In a toggle lever that lifts a drum lid, two links side by side join the lever's crank pin to the lifting rod, and together they carry 280 N. Each link turns on two 5 mm rivets 40 mm apart. With the lid up, the head of the lever's own pivot rivet, 8.8 mm across, lies in the link's plane, 16 mm below the upper rivet and almost on the line between the two; it arrives there from the -x side, so only the +x side is free. Every machine has two levers, which makes 8,000 links a year, working in wood dust with a drop of oil now and then.

A straight link would run into the pivot's head, so this one goes round it. It is 15 mm wide and bows to +x, with a 6 mm radius in its throat. That leaves about 1.2 mm between link and rivet head when the lid is up.

The bow costs some bending. Each link carries 140 N, and its middle lies 16 mm off the line of pull: 140 × 16/(3 × 15²/6) = 20 MPa in a straight bar. This bend is tight, 6 mm in radius inside and 21 mm outside, which raises the stress at the throat 1.63 times, to 33 MPa. With 3 MPa of tension that makes 36 MPa, against a yield point of 235 MPa. Plain S235, 3 mm thick, is ample.

The holes are 5.2 mm, so the link turns freely on its rivets after zinc plating. The shape is flat and alike on both faces, so one piece serves all four places. At 8,000 a year a blanking die is worth having, and tumbling takes off its burr.

CAD program (CadQuery, mm):

```python
"""Link. Flat in xy, hanging from its upper pin; the elbow clears the pivot when the lid is up."""

import cadquery as cq

LINK_L = 40
PIN_HOLE = 5.2
LEVER_T = 3
LINK_W = 15
LINK_ELBOW = (24, -15)
LINK_THROAT = 6

upper = cq.Vector(0, 0)
lower = cq.Vector(0, -LINK_L)
elbow = cq.Vector(*LINK_ELBOW)
half_w = LINK_W / 2

# directions from the elbow to each pin, and the outward normals of the two legs
to_upper = (upper - elbow).normalized()
to_lower = (lower - elbow).normalized()
n_upper = cq.Vector(to_upper.y, -to_upper.x)
n_lower = cq.Vector(-to_lower.y, to_lower.x)
n_elbow = (n_upper + n_lower).normalized()

# common centre of the inner and outer elbow arcs
bend = elbow - n_elbow * ((half_w + LINK_THROAT) / n_elbow.dot(n_upper))
outer_r = LINK_THROAT + LINK_W


def at(centre, direction, distance):
    p = centre + direction * distance
    return (p.x, p.y)


link = (
    cq.Workplane("XY")
    .moveTo(*at(upper, n_upper, half_w))
    .lineTo(*at(bend, n_upper, outer_r))
    .threePointArc(at(bend, n_elbow, outer_r), at(bend, n_lower, outer_r))
    .lineTo(*at(lower, n_lower, half_w))
    .threePointArc(at(lower, to_lower, half_w), at(lower, n_lower, -half_w))
    .lineTo(*at(bend, n_lower, LINK_THROAT))
    .threePointArc(at(bend, n_elbow, LINK_THROAT), at(bend, n_upper, LINK_THROAT))
    .lineTo(*at(upper, n_upper, -half_w))
    .threePointArc(at(upper, to_upper, half_w), at(upper, n_upper, half_w))
    .close()
    .pushPoints([(0, 0), (0, -LINK_L)])
    .circle(PIN_HOLE / 2)
    .extrude(LEVER_T / 2, both=True)
)

result = link
```
